Needed: 4,000 a year of the part that carries the magnetic flux round the outside of a solenoid coil, and holds the coil down. A technician must be able to take both off with one clip.

Datum: the coil's foot, on its axis, z up, mm.
- Coil: 28 square with corners R12.5, 17 high, top edges chamfered 1.2; its leads leave on the +y side.
- Below it lies a 4 mm steel plate with a notch at each side in x, 18.4 wide, whose floor is at x ±14.1.
- Four screw heads, 5.5 across, lie on that plate at (±12.5, ±12.5).
- The fixed core, 7.5 across, ends in a 6 mm stem that comes out of the coil's top. A clip on it has its lower face at z 18.9. The stack of parts varies, so leave 0.4 of play under the clip.

Damp air, no direct spray; only the coil's 45 g to hold.

The clip leaves 18.9 - 17 - 0.4 = 1.5 mm for the part, so it is a strip of 1.5 mm steel bent into a U over the coil. Galvanised sheet is magnetic and comes protected. It is laser cut and folded over a mandrel.

The strip is 18 mm wide. Its two legs together have 2 x 18 x 1.5 = 54 mm² of section, more than the core's 44, so they don't throttle the flux. That width also fits the notches and stays 1.1 mm clear of the screw heads. The U is open along y, where the leads come out.

The legs' inner faces stand at x ±14.2, 0.2 mm from the coil. They reach down to z -3.7, deep into the notches, so flux passes into the plate over nearly its full thickness. The bends have a 1.5 mm inner radius, which the coil's chamfers make room for. A 6.2 mm hole passes the stem.

The model, in OpenSCAD:

```openscad
// Yoke.

$fn = 96;

POLE_T = 4;
YOKE_T = 1.5;
YOKE_W = 18;
COIL_W = 28;
COIL_H = 17;
YOKE_LEG = (COIL_W + YOKE_T) / 2 + 0.2;
YOKE_DROP = POLE_T - 0.3;
STEM_D = 6;

eps = 0.01;

// Upright profile from y = bottom to y = top, with its two top corners rounded
module arch(width, bottom, top, r) {
    hull() {
        translate([-width / 2, bottom])
            square([width, top - r - bottom]);
        for (side = [-1, 1])
            translate([side * (width / 2 - r), top - r])
                circle(r = r);
    }
}

// One clip holds it and the coil, so the coil is changed while the plate below stays screwed down
module yoke() {
    t = YOKE_T;
    leg = YOKE_LEG;

    difference() {
        rotate([90, 0, 0])
            linear_extrude(height = YOKE_W, center = true)
                difference() {
                    arch(2 * leg + t, -YOKE_DROP, COIL_H + t, 2 * t);
                    arch(2 * leg - t, -YOKE_DROP - eps, COIL_H, t);
                }

        // stem hole
        translate([0, 0, COIL_H - eps])
            cylinder(d = STEM_D + 0.2, h = t + 2 * eps);
    }
}

yoke();
```
